- Long side wall of a drip tray that lies on a workshop floor.
- The tray's floor plate is 1,890 × 750 mm. Between the two long walls 610 mm must stay clear for gratings, 30 mm high, which rest on ledges fixed to the walls' inner faces.
- Three cross members, 70 mm wide, butt against the inner face, centred 35, 875 and 1,855 mm from one end of the floor plate.
- The ends of the wall are shut with 3 mm plates that finish level with the floor plate.
- At least 60 L of oil, shared between the two bays, must fit below the gratings, whose tops may not stand above the wall.
- People step on it, 150 kg at a time.
- Ten a year.

The wall is a dam, a ledge carrier and a step at once. Rectangular steel tube, 60 × 120 × 4 mm in S235, gives all three with one saw cut. A folded sheet wall would need stiffening where people tread on its edge.

Beside the gratings, (750 - 610) / 2 = 70 mm remains for each wall. But 120 × 70 mm isn't a usual stock size, and 120 × 60 × 4 mm is. The tube is therefore 60 mm wide and stands 10 mm in from the floor plate's long edge, so that its inner face keeps the 610 mm clear for the gratings and the cross members. The designer of the end plates is asked to make them 10 mm narrower, 58 mm instead of 68 mm. The height follows from the oil. Between the cross members the open floor is 1.02 m², so 60 L spread over both bays stands 59 mm deep. Adding the 30 mm grating makes 89 mm the least. The 120 mm tube leaves room for 82 mm of oil, or 84 L, with the gratings 8 mm below the top so that drips stay inside.

The tube is 1,884 mm long. With a 3 mm plate on each end it comes to the floor plate's 1,890 mm. It rests on that plate along its whole length, so a person's weight doesn't bend it.

The model, in CadQuery:

```python
"""Tray rail, drawn standing on end: z runs along it from its sawn end, 3 mm in from the floor plate's end, and y is up in the tray."""

import cadquery as cq

T3 = 3.04
TRAY_RAIL = (60, 120, 4)  # a stock tube; it stands 10 mm in from the floor plate's long edge
TRAY_CROSS_WIDE = 70
TRAY_BAYS = (770, 910)
TRAY_LONG = sum(TRAY_BAYS) + 3 * TRAY_CROSS_WIDE
TRAY_RAIL_LONG = TRAY_LONG - 2 * T3


def box_tube(wide, high, wall, long):
    outer = cq.Workplane("XY").rect(wide, high).extrude(long).edges("|Z").fillet(2 * wall)
    bore = (
        cq.Workplane("XY")
        .rect(wide - 2 * wall, high - 2 * wall)
        .extrude(long)
        .edges("|Z")
        .fillet(wall)
    )
    return outer.cut(bore)


result = box_tube(*TRAY_RAIL, TRAY_RAIL_LONG)
```
